A child's toy rover needs a head with a neck, a mouth grille and seats for two stick-on eyes, 15.5 mm across and 0.8 thick, and the child must be able to slide it on from the front without tools. It mounts on a tongue above the flat roof, 9.2 mm wide and reaching from 1.7 to 6.1 above the roof; the tongue starts 6 mm behind the foremost point of the body's front wall and runs back 11 mm, its last 4 mm standing on a post. Its width and heights are those at its rear end: toward the front each of its four sides draws in by 0.6°, and its long edges are rounded to 0.9 mm ahead of the post, but its upper edges are square over the post. A window 9.8 mm wide lies in the roof under the tongue, from 5.7 to 13 mm behind that same point, and the roof meets the front wall in a 6 mm radius. A hand may push the face backwards with 25 N, 33 mm above the roof, and 100,000 heads are needed a year.

The push decides the neck. I make it 6.2 mm thick, and its weakest place is just above the chest, 25.2 mm below the force: 630 N mm on 23.4 mm³ is 27 MPa, which ABS bears. So the neck stays solid there, and I core it only inside its thicker rings and near the top.

The chest wraps round the body's front and roof edge. Its channel takes the tongue with 0.06 mm of play, because any looseness shows at eye height, and a 0.5 mm tooth underneath clicks into the roof window.

It is one injection moulding, drawn to the front. Only the tooth resists that: its upright front face hooks about 0.5 mm behind the core, so the mould needs a lifter there that moves 1 mm down as the head is ejected. The face is two rounds joined by a waist, with a raised rim round the eyes, and two stepped barrels stand behind it. These are 23.8, 22.6 and 21.4 mm wide and bored 18.8 mm wide from the rear, which leaves about 2.5, 1.9 and 1.3 mm. The steps are this small because the bore can't widen toward the front: with steps of 23.8, 21 and 18 mm and a bore of 15.6 mm, the rear one would be 1.2 mm thick, but the middle one 2.7 mm and the front one 4.1 mm, which would sink and cool slowly beside walls of 1.3 mm. The front one is still the thickest of the three, but cooling time goes with the square of the wall, so 2.5 mm needs only about 0.4 of the time that 4.1 mm would. The grille's five slots are blind.

CAD program (CadQuery, mm):

```python
"""Head. Its origin is where the neck's axis meets the roof, 13 mm behind the foremost point of the body's front wall; it faces -x, and z is up."""

import cadquery as cq
from math import radians, tan

WALL = 1.3
DRAFT = 0.6
BLEND, SIDE_BLEND = 0.6, 0.8  # radii of inside corners: at a floor, and between two sides
SNUG = 0.06
LIMB_SLOT = 2.8
ROOF_BLEND = 6
TONGUE_L, TONGUE_W, TONGUE_LOW, TONGUE_TOP, TONGUE_POST = 11, 9.2, 1.7, 6.1, 4  # heights above the roof; its rear stands on a hollow post
TONGUE_BLEND = 1
NECK_D, NECK_RING_D, NECK_RINGS, NECK_RING_L = 6.2, 8.2, (9.3, 16.2), 3.8
EYE_Y = 16.2
EYE_Z = 33
FACE_RIM_X, FACE_X, FACE_D, FACE_RIM, WAIST, WAIST_ARC = -7.9, -7, 21.2, 1.2, 12.6, 32
BARREL_X, BARREL_STEPS, BARREL_BORE = -5.4, ((23.8, -0.4), (22.6, 3.3), (21.4, 6.6)), 18.8  # diameter and rear end of each step; small steps keep the front wall thin
CHEST_W, CHEST_TOP, CHEST_FRONT, CHEST_BACK, CHEST_REAR = 12, 7.8, -16, -13.2, 4
CHEST_RIBS, CHEST_RIB_L = (-0.6, -3), 7.6
TOOTH_W, TOOTH_L, TOOTH_H = 4, 3.4, 0.5  # the tooth under the chest that clicks into the roof's window
GRILLE_W, GRILLE_H, GRILLE_Z, GRILLE_FRONT, GRILLE_BACK = 31, 14.4, -14.1, -16.8, -14
SLOTS, SLOT_PITCH, SLOT_W, SLOT_H = 5, 5.35, 3.1, 9.2


def rect(x0, x1, y0, y1, r=0):
    s = cq.Sketch().push([((x0 + x1) / 2, (y0 + y1) / 2)]).rect(x1 - x0, y1 - y0).reset()
    return s.vertices().fillet(r).reset() if r else s


def poly(points):
    """A polygon; a third number at a corner rounds it."""
    corners = [p[:2] for p in points]
    s = cq.Sketch().polygon(corners + corners[:1]).reset()
    for x, y, *r in points:
        if r:
            s = s.vertices(cq.selectors.NearestToPointSelector((x, y, 0))).fillet(r[0]).reset()
    return s


def pad(sketch, start, end, draft=DRAFT):
    """Extrudes a sketch of (y, z) along x, from `start`, where it is largest, to `end`."""
    solid = cq.Workplane("YZ", origin=(start, 0, 0)).placeSketch(sketch).extrude(abs(end - start), taper=draft)
    return solid if end > start else solid.mirror("YZ", (start, 0, 0))


def plate(points, width):
    """A polygon of (x, z), extruded to a width centred on y = 0."""
    return cq.Workplane("XZ", origin=(0, width / 2, 0)).polyline(points).close().extrude(width)


def blended_room(sketch, mouth, floor):
    """A room that is open toward +x, rounded between its sides and then round its floor."""
    room = pad(sketch, mouth, floor).edges("not(<X or >X)").fillet(SIDE_BLEND)
    return room.faces("<X").edges().fillet(BLEND)


def turned(points, plane="XZ", origin=(0, 0, 0)):
    """Revolves a profile of (radius, height) about the y axis of `plane`."""
    return cq.Workplane(plane, origin=origin).placeSketch(poly(points)).revolve(360, (0, 0, 0), (0, 1, 0))


def ringed(d, ring_d, start, end, rings, length):
    """The profile of a rod with rounded rings on it."""
    steps = [p for a in rings for p in ((d / 2, a), (ring_d / 2, a + 0.1, 0.4), (ring_d / 2, a + length - 0.1, 0.4), (d / 2, a + length))]
    return [(0, start), (d / 2, start), *steps, (d / 2, end), (0, end)]


def face_outline(inset=0):
    """Two rounds joined by a waist."""
    return (
        cq.Sketch()
        .push([(0, EYE_Z)])
        .rect(20, FACE_D - 2)
        .reset()
        .push([(0, EYE_Z + way * (WAIST / 2 + WAIST_ARC)) for way in (-1, 1)])
        .circle(WAIST_ARC + inset, mode="s")
        .reset()
        .push([(-EYE_Y, EYE_Z), (EYE_Y, EYE_Z)])
        .circle(FACE_D / 2 - inset)
        .reset()
        .clean()
    )


def chest_relief():
    """What the chest leaves free for the body's front and roof."""
    points = [(CHEST_BACK, -30), (CHEST_BACK, 0), (CHEST_REAR + 10, 0.3), (CHEST_REAR + 10, -30)]
    return plate(points, 2 * CHEST_W).edges("<X").edges(">Z").fillet(ROOF_BLEND)


FACE_BACK = BARREL_X + 0.5
web_top = EYE_Z + 2.5
grille = [-GRILLE_W / 2, GRILLE_W / 2, GRILLE_Z - GRILLE_H / 2, GRILLE_Z + GRILLE_H / 2]

# chest, which hugs the body, with the channel for the roof's tongue
chest = rect(-CHEST_W / 2, CHEST_W / 2, grille[3] - 1, CHEST_TOP).vertices(">Y").fillet(1.5).reset()
head = pad(chest, 0, CHEST_FRONT).faces("<X").edges("not <Z").fillet(0.6)
head = head.union(pad(chest, 0, CHEST_REAR)).cut(chest_relief())
half, high = (TONGUE_W + SNUG) / 2, TONGUE_TOP + SNUG / 2
head = head.cut(blended_room(rect(-half, half, TONGUE_LOW - SNUG / 2, high), CHEST_REAR, CHEST_FRONT + WALL))
head = head.cut(pad(rect(-half, half, -1, high), CHEST_REAR, CHEST_REAR - TONGUE_POST - TONGUE_BLEND))
hollow = rect(WALL - CHEST_W / 2 + 0.2, CHEST_W / 2 - WALL - 0.2, grille[3] + 0.5, -2 * TOOTH_H)
head = head.cut(blended_room(hollow, CHEST_BACK + ROOF_BLEND + 1, CHEST_FRONT + WALL))
tooth = CHEST_REAR - TONGUE_L - 0.3 + 0.1
head = head.union(
    plate([(tooth, 0.5), (tooth, -TOOTH_H), (tooth + 0.8, -TOOTH_H), (tooth + TOOTH_L, 0.2), (tooth + TOOTH_L, 0.5)], TOOTH_W)
)
for z in CHEST_RIBS:
    head = head.union(pad(rect(-CHEST_RIB_L / 2, CHEST_RIB_L / 2, z - 0.5, z + 0.5, 0.4), CHEST_FRONT, CHEST_FRONT - 0.9, 5))

# grille: a rim round five blind slots
head = head.union(pad(rect(*grille, 2.2), GRILLE_BACK, GRILLE_FRONT))
head = head.cut(pad(rect(grille[0] + 1, grille[1] - 1, grille[2] + 1, grille[3] - 1, 1.3), GRILLE_FRONT, GRILLE_FRONT + 0.5, 5))
for k in range(SLOTS):
    y = (k - (SLOTS - 1) / 2) * SLOT_PITCH
    slot = rect(y - SLOT_W / 2, y + SLOT_W / 2, GRILLE_Z - SLOT_H / 2, GRILLE_Z + SLOT_H / 2, 0.4)
    head = head.cut(pad(slot, GRILLE_FRONT, GRILLE_BACK - 1, 1))

# face with its rim, and the stepped barrels behind it
face = pad(face_outline(), FACE_BACK, FACE_RIM_X, 0).faces("<X").edges().fillet(0.4)
head = head.union(face.cut(pad(face_outline(FACE_RIM), FACE_RIM_X, FACE_X, 0)))
steps, start = [], BARREL_X
for d, end in BARREL_STEPS:
    steps += [(d / 2, start, 0.5) if start == BARREL_X else (d / 2, start), (d / 2 - (end - start) * tan(radians(1.5)), end, 0.4)]
    start = end
for side in (-1, 1):
    head = head.union(turned([(0, BARREL_X), *steps, (0, start)], "ZX", (0, side * EYE_Y, EYE_Z)))

# neck, tied to face and barrels by a web, cored from behind, and solid where it is thin and most bent
web_low = EYE_Z - WAIST / 2 - 0.5
head = head.union(plate([(FACE_BACK, web_low), (0, web_low - 0.1), (0, web_top - 0.1), (FACE_BACK, web_top)], 14))
head = head.union(turned(ringed(NECK_D, NECK_RING_D, CHEST_TOP - 0.5, web_top - 0.3, NECK_RINGS, NECK_RING_L)))
for z0, z1 in (*[(z + 0.4, z + NECK_RING_L - 0.4) for z in NECK_RINGS], (NECK_RINGS[-1] + NECK_RING_L + 1.2, web_top - 1.6)):
    head = head.cut(blended_room(rect(-LIMB_SLOT / 2, LIMB_SLOT / 2, z0, z1), NECK_RING_D / 2, -1.4))
head = head.cut(
    blended_room(rect(-EYE_Y + 3, EYE_Y - 3, web_low + WALL + 0.3, web_top - WALL - 0.1), start, FACE_X + WALL + 0.3)
)
for side in (-1, 1):
    bore = cq.Sketch().push([(side * EYE_Y, EYE_Z)]).circle(BARREL_BORE / 2).reset()
    head = head.cut(pad(bore, start, FACE_X + WALL + 0.3).faces("<X").edges().fillet(BLEND))

result = head
```
